Under the deck of a walk-behind garden cart hangs a sealed battery box. At its outer end it runs past the main frame rail, and there the frame needs a short member to hold it up.

The member fills the 95 mm gap between two parallel steel frame tubes, each 40 mm high. The deck sheet, 1.5 mm thick, lies on top. The underside must be flush with both tubes, because the box's foam seal presses against it. The box's lip below is 22 mm wide. One M6 screw comes up through that lip, midway along the gap, into a threaded insert with a 13 mm head.

Allow 150 N downward at the screw: a quarter of a 20 kg box at 3 g. It lives outdoors. We need 300 a year.

The load is small: 150 N in the middle of 95 mm bends the member with 3.6 N m. The sealing plane and the screw decide the shape.

I take S235 box tube, 20 x 40 with a 2 mm wall, stood on edge and sawn square to 95 mm. It is 40 high, so deck and seal both find a flush face. At 20 wide it stays over the 22 mm lip. As a beam it sees about 2 MPa, even at the hole. The screw pulls on the lower wall alone, though, and bends it across the 16 mm between the side walls. Taken as a loose strip 20 mm long, less the 9 mm hole, that wall gets 600 N mm and some 80 MPa, about a third of the 235 MPa yield.

A 9 mm hole goes through the lower wall only, at mid-length, for a blind rivet nut. The corner radii leave a flat 14 wide, just enough for the 13 mm head. The upper wall stays whole under the deck. The ends are welded to the two tubes, and the piece is powder coated with the frame. The seal crosses both joints, so on the underside the weld must fill the groove at each frame tube's rounded corner, and is ground flush before coating.

The part in build123d (millimetres):

```python
"""Box outrigger. It runs along z from tube to tube, with y upward; its underside is y = -20."""

from build123d import *

DECK_W = 700
RIM_W = 20
RIM_H = 40
TUBE_WALL = 2
RAIL = 40
RAIL_Y = 215
OUTRIGGER_L = DECK_W / 2 - RIM_W - RAIL_Y - RAIL / 2
RIVET_NUT_HOLE = 9
X = Vector(1, 0, 0)
Y = Vector(0, 1, 0)
ON_BASE = (Align.CENTER, Align.CENTER, Align.MIN)
CUT = Mode.SUBTRACT


def on(point, z_dir, x_dir=None):
    """A place at point whose z runs along z_dir."""
    z_dir = Vector(z_dir)
    return Plane(point, x_dir or (X if abs(z_dir.X) < 0.01 else Y), z_dir).location


def boss(point, along, d, length, mode=Mode.ADD):
    with Locations(on(point, along)):
        Cylinder(d / 2, length, align=ON_BASE, mode=mode)


def box_section(w, h, wall):
    with BuildSketch() as sketch:
        RectangleRounded(w, h, 1.5 * wall)
        RectangleRounded(w - 2 * wall, h - 2 * wall, 0.5 * wall, mode=CUT)
    return sketch.sketch


length = OUTRIGGER_L
places = [0]

with BuildPart() as part:
    extrude(box_section(RIM_W, RIM_H, TUBE_WALL), length)
    for y in places:
        boss((0, -RIM_H / 2, length / 2 - y), Y, RIVET_NUT_HOLE, TUBE_WALL, CUT)

result = part.part
```
